On a 12 mm shaft in a robot's wrist, a belt pulley has to be held 5.5 mm away from a 6001 ball bearing. An M4 screw in the shaft's end draws the pulley toward the bearing with about 6 kN, and the piece between them passes that pull on.

It may touch only the bearing's inner ring, whose flat face is 17 mm across; the rubber shield begins outside that. The pulley's hub is 30 mm across. Shaft, pulley and inner ring turn together at 3,000 rpm, in a dry space behind a cover. It should slip over the shaft by hand when the belt side is taken apart. We need 300 a year.

A plain ring answers this: 5.5 mm long, with a 12.2 mm bore that slips over the shaft and a 16 mm outside. That diameter stays 0.5 mm a side within the inner ring's face, so it can't rub on the shield.

The screw's 6 kN bears on π/4 x (16² - 12.2²) = 84 mm², or 71 MPa, which any plain steel carries. I therefore choose free-cutting 11SMnPb30, turned and parted off from bar, and blackened. Only the length and the squareness of the two faces matter, as they set the pulley's line with its belt.

The model, in build123d:

```python
"""Pulley spacer."""

from build123d import *

CROSS_BEARING, CROSS_BEARING_Y = (12, 28, 8), (42, 60)  # 6001
ADD = Mode.ADD
MIDDLE = ((0, 0),)


def turned(profile, plane=Plane.XY, points=MIDDLE, mode=ADD):
    """A profile of (radius, height) or (radius, height, fillet) revolved about the plane's normal at each point."""
    face = Face(Wire.make_polygon([(p[0], 0, p[1]) for p in profile]))
    for r, z, blend in (p for p in profile if len(p) == 3):
        face = face.fillet_2d(blend, [face.vertices().sort_by_distance((r, 0, z))[0]])
    solid = Solid.revolve(face, 360, Axis.Z)
    add([solid.moved(Location(plane) * Pos(x, y)) for x, y in points], mode=mode)


TRUNNION_END = CROSS_BEARING_Y[1] + CROSS_BEARING[2]
PULLEY_Y0 = 73.5
PULLEY_SPACER = [(6.1, 0), (8, 0), (8, PULLEY_Y0 - TRUNNION_END), (6.1, PULLEY_Y0 - TRUNNION_END)]
profile = PULLEY_SPACER

with BuildPart() as piece:
    turned(profile)

result = piece.part
```
